- One sits on each end of a conveyor roller's fixed axle and limits the roller's end play.
- Axle: 15 mm in diameter.
- On one side: the inner ring of a 6202 bearing, 21.4 mm in outside diameter. The seal and outer ring beside it turn and must not be touched.
- On the other side: a steel wall 5 mm from the ring, with an open slot 12.5 mm wide that holds the axle.
- Rollers are sawn and frames are welded, so that 5 mm may come out up to 1 mm short. The roller must still drop in from above.
- Load: light side pushes from pallets; no turning.
- 2240 a year.

At 2240 a year a plain sleeve, turned and parted off from free-cutting bar, is the cheapest sound answer. It is tumbled to take off the burrs, then zinc-plated.

The length is 4 mm in a nominal 5 mm gap. The spare 1 mm takes up the sawn tube and the welded frame, so a roller drops in without force, and in use it can wander only by that much to each side.

The outside is 20 mm. That is less than the inner ring's 21.4 mm, so the sleeve stays off the seal. It is also wider than the 12.5 mm slot, so it bears on 3.75 mm of wall at each side and cannot slip in.

A 15.2 mm bore slides over the axle by hand.

The part in CadQuery (millimetres):

```python
"""Axle spacer."""

import cadquery as cq

ROLLER_FACE = 1050
HEAD_LIP = 3
HEAD_L = 17
HEAD_Y = ROLLER_FACE / 2 - HEAD_LIP
AXLE_D = 15
AXLE_SPACER_D = 20
ROLLER_PLAY = 1
BEAM_Y = 544


def make_sleeve(bore, outside, length):
    return cq.Workplane("XY").circle(outside / 2).circle(bore / 2).extrude(length)


AXLE_SPACER = (AXLE_D + 0.2, AXLE_SPACER_D, BEAM_Y - HEAD_Y - HEAD_L - ROLLER_PLAY)

result = make_sleeve(*AXLE_SPACER)
```
